A quadcopter's roof has a rail along each side, tying three posts together and steadying the camera's side plate. Measured from the frame's centre (x forward, y outward, mm), M3 screws go down into the posts at (27.5, 21.5), (-25, 21.5) and (-37, 14). The camera plate is 1.5 thick, centred on y 14.25, and pushes up two tabs 1.3 high, from x 25.5 to 30.5 and from 35 to 39.5. Cross plates lie flat on top at both ends, held by the first and last screws. The propellers sweep a radius of 64.4 about (±76, 76), and the rail must stay outside those circles. The boards below should remain open to air and hands. In flight a rail carries at most 2 N. With one on the left and one on the right, 6,000 are needed yearly.

With only 2 N to carry, the rail can be thin. Routed from 1.5 mm phenolic laminate, it is flat with no countersinks, so one pattern turned over serves both sides.

If the whole 2 N hung midway between the front and middle posts, 52.5 mm apart, the rail, 11 mm wide there, would see about 6.4 MPa, and its narrowest 10 mm, at the notch nearest the load, about 4.4 MPa. The inner edge stays at y 7.5 or beyond, which leaves a 15 mm slot between the rails over the boards. The outer edge bulges round the posts and stays about 3 mm or more outside the propellers' circles.

The tab slots are 1.7 mm wide and 1.1 mm longer than the tabs, because the cutter leaves round ends. The tabs stop 0.2 mm below the top face, so the cross plate lies flat. Three small notches in the inner edge and a 2.5 mm hole near the tail complete the outline.

The model, in CadQuery:

```python
"""Roof rail."""

import cadquery as cq

PLATE_T = 1.5
PLATE_INNER_R = 1
TIP_R = 0.5
M3_CLEAR = 3.2
POST_FRONT, POST_MID, POST_REAR = (27.5, 21.5), (-25, 21.5), (-37, 14)
RAIL = [(47.5, 15), (19, 29.5), (7.5, 18.5), (-10.5, 18.5), (-19.5, 28), (-39.5, 17.5), (-41, 13), (-37.5, 10), (-32, 10), (-22, 7.5), (14, 7.5), (14, 12), (44.5, 12)]
RAIL_NOTCH_X, RAIL_NOTCH_Y, RAIL_NOTCH_D = (-18.5, -13.5, -8.5), 6.7, 3.6
RAIL_TIE_HOLE, RAIL_TIE_D = (-29, 15), 2.5
CHEEK_Y = 13.5  # inner face
TOP_TABS = [(25.5, 30.5), (35, 39.5)]
TAB_SLOT_W = 1.7


def rounded(points, inner, outer):
    """A polygon plate whose inside corners have the cutter's room and whose points are broken."""
    plate = cq.Workplane("XY").polyline(points).close().extrude(PLATE_T)
    turns = [(b[0] - a[0]) * (c[1] - b[1]) - (b[1] - a[1]) * (c[0] - b[0]) for a, b, c in zip(points[-1:] + points, points, points[1:] + points[:1])]
    sense = sum(a[0] * b[1] - b[0] * a[1] for a, b in zip(points, points[1:] + points[:1]))
    for radius, side in ((inner, -1), (outer, 1)):
        corners = [cq.Vector(x, y, PLATE_T / 2) for (x, y), turn in zip(points, turns) if side * sense * turn > 1e-6]
        if radius and corners:
            plate = plate.edges("|Z").filter(lambda e: any((e.Center() - c).Length < 1e-4 for c in corners)).fillet(radius)
    return plate


TAB_Y = CHEEK_Y + PLATE_T / 2


def tab_slot_length(tab):
    return tab[1] - tab[0] + TAB_SLOT_W - 0.6


rail = (
    rounded(RAIL, PLATE_INNER_R, TIP_R)
    .faces(">Z")
    .workplane(origin=(0, 0, 0))
    .tag("top")
    .pushPoints([(x, RAIL_NOTCH_Y) for x in RAIL_NOTCH_X])
    .hole(RAIL_NOTCH_D)
)
for tab in TOP_TABS:
    rail = (
        rail.workplaneFromTagged("top")
        .center(sum(tab) / 2, TAB_Y)
        .slot2D(tab_slot_length(tab), TAB_SLOT_W)
        .cutThruAll()
    )
rail = (
    rail.workplaneFromTagged("top")
    .pushPoints([POST_FRONT, POST_MID, POST_REAR])
    .hole(M3_CLEAR)
    .workplaneFromTagged("top")
    .pushPoints([RAIL_TIE_HOLE])
    .hole(RAIL_TIE_D)
)

result = rail
```
